- Floor of a small two-wheeled classroom robot; 100 a year, indoors.
- Datum: ground under mid-axle, y rearward, z up, mm.
- Cover: M3 threads facing down at z 12.5, (±42, −41) and (±50, 164); inside y −46.6 to 169.6, x ±96 narrowing to ±58.7 at the tail. A leaning child puts 36 N on the front pair, 64 N on the rear.
- Two servos, case 40.5 × 20: shafts at y 0, z 40.5; flanges seat at x ±69.5, holes 48 × 10 centred on y 10.
- Wheels start at x ±87; toothed rings, radius 28.9, reach in to ±79.5.
- Sensor boards: x ±72, screws at y −39, z 40.5 ± 7.
- Ranger (distance sensor) behind the cover's front wall: with its retainer and screws it spans x ±32 and hangs down to z 14.6.
- Battery 68 × 37 × 19 at y 16; strap anchors 48 apart, strap underside z 33.5.
- Computer: M2.5, 58 × 49, centre (−24, 90), underside z 18.5.
- Ball unit: y 135, flange z 19.5, holes 38 apart, cup 24.
- Tail controls behind a 70 × 28 window, z 36, in the skin at y 172, safe from flat furniture: rocker 19 × 13, M8 socket, two 3 mm lamps; charger board, two screws 33 apart, which carries the lamps 14 below its screws, at +8 and −3 in x from their middle.

Many supports at different heights stand on one floor, so I print the chassis in PETG, flat on its underside. The floor is 3 mm thick. At the ball's hole about 115 mm of width remains, so the rear screws' 64 N, 29 mm behind the ball, gives about 11 MPa in the flat floor taken alone. The locating rim, 3 mm high along both sides, bends with it and sees about 23 MPa at its top. That needs a load test, as the print is not solid.

Each servo rests on two ledges between posts 12.5 mm deep, with gussets inboard. Ribs 7 mm high join left and right posts and keep the wheels upright. The floor runs out under the toothed rings in shallow troughs and stops 1 mm short of the wheels.

The front screws locate the cover. The rear holes are 0.8 mm longer fore and aft, because two large prints differ in length.

The tail wall is sunk 8 mm behind the cover's skin, so flat furniture cannot reach the rocker. Its well has a 45° roof that prints without support. Slots under the computer let air in.

The part in CadQuery (millimetres):

```python
"""Chassis. Its length lies along x, as on the printer's bed."""

import math
import cadquery as cq

WALL = 2.4
FRONT, TAIL, SKIRT = -49, 172, 12.5
FENDER_PLAN = (98.5, 18, 260, 19)
ARCH_R = 42.5
PANEL_W, PANEL_TOP, PANEL_SINK, PANEL_Z, PANEL_WINDOW = 88, 58, 8, 36, (70, 28)
SWITCH_X, JACK_X, LAMP_XS = 25, 6, (-16, -27)
CHARGER_X, CHARGER_Z, CHARGER_GAP, CHARGER_HOLES = -24, 50, 5.5, [(x, 0) for x in (-16.5, 16.5)]
SERVO_L = 40.5
SERVO_W = 20
SERVO_SHAFT = 10.25
FLANGE_Z = 28
FLANGE_PITCH = (48, 10)
SERVO_MID = SERVO_L / 2 - SERVO_SHAFT
HORN_FACE = 47.5
POST_W, POST_T, POST_GAP, POST_LEAD_IN, LEDGE_W, LEDGE_L = 7, 12.5, 0.25, 0.8, 4, 24
TYRE_BORE = 75
TYRE_CORD = 3
AXLE_Z = TYRE_BORE / 2 + TYRE_CORD
WHEEL_X = 89
RIM_BACK = -2
RING_R = 27.5
RING_T = 3
RING_WALL = 2.8
TOOTH_H = 6.5
RING_GAP = 0.8
TRAY_T = 3
TRAY_GAP = 0.6
TRAY_RIB = (2, 7)
FIT = 0.3
PAD_SQUEEZED = 2
TRAY_SCREWS = [(x, FRONT + 8) for x in (-42, 42)] + [(x, TAIL - 8) for x in (-50, 50)]
TRAY_HOLE_D, TRAY_SINK_D, TRAY_SLOT = 3.4, 6.72, 0.8  # for ISO 10642 M3; the rear holes are so much longer
CASTER_Y = 135
CASTER_CUP = 24
CASTER_H = 19.5
CASTER_PITCH = 38
PACK, PACK_Y, STRAP_PITCH, STRAP_T, STRAP_W, STRAP_TIP = (68, 37, 19), 16, 48, 3, 14, 8
STRAP_Z = SKIRT + PACK[2] + PAD_SQUEEZED
HAT_X = -24
HAT_Y = 90
HAT_PITCH = (58, 49)
PI_Z = 18.5
ENCODER_X = 72
ENCODER_HOLES = [(11.5, y) for y in (-7, 7)]
RETAINER_PITCH = 56
RETAINER_W = 8
INSERT_D = 4
INSERT_HOLE = 8
BOSS_D = 9
BASE = (True, True, False)
PANEL = cq.Plane(origin=(0, TAIL - PANEL_SINK, PANEL_Z), xDir=(1, 0, 0), normal=(0, 1, 0))
CHARGER = cq.Plane(
    origin=(CHARGER_X, TAIL - PANEL_SINK - WALL - CHARGER_GAP, CHARGER_Z), xDir=(1, 0, 0), normal=(0, -1, 0)
)
POST_YS = [SERVO_MID + s * (SERVO_L / 2 + POST_GAP + POST_W / 2) for s in (-1, 1)]
FLANGE_HOLES = [(SERVO_MID + s * FLANGE_PITCH[0] / 2, t * FLANGE_PITCH[1] / 2) for s in (-1, 1) for t in (-1, 1)]
DRIVE_POST_X = WHEEL_X - HORN_FACE + FLANGE_Z
HAT_HOLES = [(s * HAT_PITCH[0] / 2, t * HAT_PITCH[1] / 2) for s in (-1, 1) for t in (-1, 1)]


def insert_hole(diameter=INSERT_D):
    """The hole for a heat-set insert, down from z = 0, with a lead-in."""
    r = diameter / 2
    return (
        cq.Workplane("XZ")
        .polyline([(0, 0), (r + 0.3, 0), (r, -0.3), (r, -INSERT_HOLE), (0, -INSERT_HOLE)])
        .close()
        .revolve(360, (0, 0, 0), (0, 1, 0))
    )


def tray_block(inset, z, height):
    half, straight, radius, turn = FENDER_PLAN
    front, tail = FRONT + inset, TAIL - inset

    def bend(angle):
        a = math.radians(angle)
        return half - radius + (radius - inset) * math.cos(a), straight + (radius - inset) * math.sin(a)

    end_x, end_y = bend(turn)
    tail_x = end_x - (tail - end_y) * math.tan(math.radians(turn))
    return (
        cq.Workplane("XY", origin=(0, 0, z))
        .moveTo(0, front)
        .lineTo(half - inset, front)
        .lineTo(half - inset, straight)
        .threePointArc(bend(turn / 2), (end_x, end_y))
        .lineTo(tail_x, tail)
        .lineTo(0, tail)
        .mirrorY()
        .extrude(height)
        .edges("|Z")
        .edges(">Y")
        .fillet(3)
    )


def tail_panel():
    """A wall on the chassis, with a well for the switch, the jack and the lamps, and two ribs for the charger board."""
    floor, face = TAIL - PANEL_SINK, TAIL - WALL - TRAY_GAP
    low, high = PANEL_Z - PANEL_WINDOW[1] / 2, PANEL_Z + PANEL_WINDOW[1] / 2 - 2
    depth = face - floor + WALL
    panel = (
        cq.Workplane("XY", origin=(0, face - depth / 2, SKIRT))
        .box(PANEL_W, depth, PANEL_TOP - SKIRT, centered=BASE)
        # Lead-in for the shell
        .faces(">Z")
        .edges(">Y")
        .chamfer(2)
    )
    # The well's roof slopes, to print without support
    panel = panel.cut(
        cq.Workplane("YZ")
        .polyline([(floor, low), (face, low), (face, high + face - floor), (floor, high)])
        .close()
        .extrude(PANEL_WINDOW[0] / 2, both=True)
    )
    # Cut-outs for an upright 19 x 13 rocker switch, an M8 charging socket and two 3 mm lamps
    panel = (
        panel.cut(cq.Workplane(PANEL).moveTo(SWITCH_X, 0).rect(13.2, 19.4).extrude(5, both=True))
        .cut(cq.Workplane(PANEL).moveTo(JACK_X, 0).circle(4.15).extrude(5, both=True))
        .cut(cq.Workplane(PANEL).pushPoints([(x, 0) for x in LAMP_XS]).circle(1.75).extrude(5, both=True))
    )
    panel = panel.union(
        cq.Workplane("XY", origin=(CHARGER_X, floor - WALL - CHARGER_GAP / 2, SKIRT))
        .pushPoints(CHARGER_HOLES)
        .box(6, CHARGER_GAP, PANEL_TOP - SKIRT, centered=BASE)
    )
    return panel.cut(cq.Workplane(CHARGER).pushPoints(CHARGER_HOLES).circle(0.9).extrude(-8.8))


edge, (rib_t, rib_h) = WALL + TRAY_GAP, TRAY_RIB
tray = tray_block(edge, SKIRT - TRAY_T, TRAY_T + 3).faces(">Z").edges().chamfer(0.6)
tray = tray.cut(tray_block(edge + 1.6, SKIRT, 3))
# The floor runs out under the encoder rings, each in a shallow trough, and ends 1 short of the rims
tray = tray.cut(
    cq.Workplane("XY")
    .pushPoints([(s * (WHEEL_X + RIM_BACK - 1 + 20), -5) for s in (-1, 1)])
    .box(40, 2 * ARCH_R + 10, 50)
)
for side in (-1, 1):
    tray = tray.cut(
        cq.Workplane("YZ", origin=(side * (WHEEL_X - RING_T), 0, AXLE_Z))
        .circle(RING_R + RING_WALL / 2 + RING_GAP)
        .extrude(TOOTH_H + 1.5, both=True)
    )
# The locating rim is broken at the shell's bosses and the ranger
tray = tray.cut(
    cq.Workplane("XY", origin=(0, 0, SKIRT))
    .pushPoints([(x, y + math.copysign(5, y)) for x, y in TRAY_SCREWS])
    .box(BOSS_D + 1, 10, 5, centered=BASE)
)
tray = tray.cut(
    cq.Workplane("XY", origin=(0, FRONT, SKIRT)).box(RETAINER_PITCH + RETAINER_W + 2, 12, 5, centered=BASE)
)
for side in (-1, 1):
    # Posts for the flange of a standard servo, holes on 48 x 10, each with a gusset, a lead-in and a ledge that the case rests on
    x0, x1, top = side * DRIVE_POST_X, side * (DRIVE_POST_X - POST_T), AXLE_Z + SERVO_W / 2 + 1
    for y, inward in zip(POST_YS, (1, -1)):
        post = (
            cq.Workplane("XZ", origin=(0, y, 0))
            .polyline([(x0, SKIRT), (x0, top), (x1, top), (x1, SKIRT + 14), (x1 - side * 14, SKIRT)])
            .close()
            .extrude(POST_W / 2, both=True)
            .edges(cq.selectors.NearestToPointSelector(((x0 + x1) / 2, y + inward * POST_W / 2, top)))
            .chamfer(POST_LEAD_IN)
        )
        ledge = cq.Workplane(
            "XY", origin=(x0 - side * LEDGE_L / 2, y + inward * (POST_W + LEDGE_W) / 2, SKIRT)
        ).box(LEDGE_L, LEDGE_W, AXLE_Z - SERVO_W / 2 - SKIRT, centered=BASE)
        tray = tray.union(post).union(ledge)
    tray = tray.cut(
        cq.Workplane("YZ", origin=(x0, 0, AXLE_Z))
        .pushPoints(FLANGE_HOLES)
        .circle(1.4)
        .extrude(-side * POST_T)
    )
    # Upright for the encoder board, and its web to the front post
    upright_y = -RING_R - ENCODER_HOLES[0][0]
    foot = cq.Workplane("XY", origin=(side * (ENCODER_X - 5.5), upright_y, SKIRT))
    tray = tray.union(foot.box(11, 7, top - SKIRT, centered=BASE))
    tray = tray.union(
        cq.Workplane("XY", origin=(side * (ENCODER_X - 5.5), upright_y, SKIRT))
        .box(rib_t, POST_YS[0] - upright_y, 14, centered=(True, False, False))
    )
    tray = tray.cut(
        cq.Workplane("YZ", origin=(side * ENCODER_X, 0, AXLE_Z))
        .pushPoints([(upright_y, z) for _, z in ENCODER_HOLES])
        .circle(0.9)
        .extrude(-side * 11)
    )
# Fence round the battery, two ribs from post to post that keep the wheels upright, and the bosses
tray = tray.union(
    cq.Workplane("XY", origin=(0, PACK_Y, SKIRT))
    .rect(PACK[0] + 2 * (FIT + rib_t), PACK[1] + 2 * (FIT + rib_t))
    .rect(PACK[0] + 2 * FIT, PACK[1] + 2 * FIT)
    .extrude(rib_h)
)
tray = tray.union(
    cq.Workplane("XY", origin=(0, 0, SKIRT))
    .pushPoints([(0, POST_YS[0]), (0, PACK_Y + PACK[1] / 2 + FIT + rib_t / 2)])
    .rect(2 * DRIVE_POST_X - POST_T, rib_t)
    .extrude(rib_h)
)
bosses = [(0, PACK_Y - STRAP_PITCH / 2, STRAP_Z, INSERT_D)]
bosses += [(s * CASTER_PITCH / 2, CASTER_Y, CASTER_H, INSERT_D) for s in (-1, 1)]
bosses += [(HAT_X + x, HAT_Y + y, PI_Z, INSERT_D - 0.5) for x, y in HAT_HOLES]
for x, y, top, hole in bosses:
    tray = tray.union(cq.Workplane("XY", origin=(x, y, SKIRT)).circle(hole + 0.25).extrude(top - SKIRT))
    tray = tray.cut(insert_hole(hole).translate((x, y, top)))
# Eye for the tip of the battery strap
eye_y = PACK_Y + STRAP_PITCH / 2
tray = tray.union(
    cq.Workplane("XY", origin=(0, eye_y, SKIRT))
    .box(STRAP_W + 2, 7, STRAP_Z + 2 * STRAP_T - SKIRT, centered=BASE)
)
tray = tray.cut(
    cq.Workplane("XY", origin=(0, eye_y, STRAP_Z - 2 * FIT))
    .box(STRAP_TIP + 2 * FIT, 7, STRAP_T + 2 * FIT, centered=BASE)
)
tray = tray.cut(cq.Workplane("XY", origin=(0, CASTER_Y, 0)).circle(CASTER_CUP / 2 + FIT).extrude(PANEL_TOP))
tray = tray.union(tail_panel())
# Vents under the computer
tray = tray.cut(
    cq.Workplane("XY", origin=(HAT_X + 10, HAT_Y, 0)).rarray(8, 1, 9, 1).slot2D(34, 3, 90).extrude(SKIRT)
)
# The front screws locate the shell; the rear ones stand in countersunk slots, as the two prints scatter in length
bore, sink = TRAY_HOLE_D / 2, TRAY_SINK_D / 2
profile = [(sink, 0), (bore, sink - bore), (bore, TRAY_T)]
screw_hole = (
    cq.Workplane("XZ")
    .polyline([(0, 0), *profile, (0, TRAY_T)])
    .close()
    .revolve(360, (0, 0, 0), (0, 1, 0))
)
slot_middle = (
    cq.Workplane("XZ")
    .polyline(profile + [(-x, z) for x, z in reversed(profile)])
    .close()
    .extrude(TRAY_SLOT / 2, both=True)
)
for x, y in TRAY_SCREWS[:2]:
    tray = tray.cut(screw_hole.translate((x, y, SKIRT - TRAY_T)))
for x, y in TRAY_SCREWS[2:]:
    for s in (-1, 1):
        tray = tray.cut(screw_hole.translate((x, y + s * TRAY_SLOT / 2, SKIRT - TRAY_T)))
    tray = tray.cut(slot_middle.translate((x, y, SKIRT - TRAY_T)))

result = tray.rotate((0, 0, 0), (0, 0, 1), -90)
```
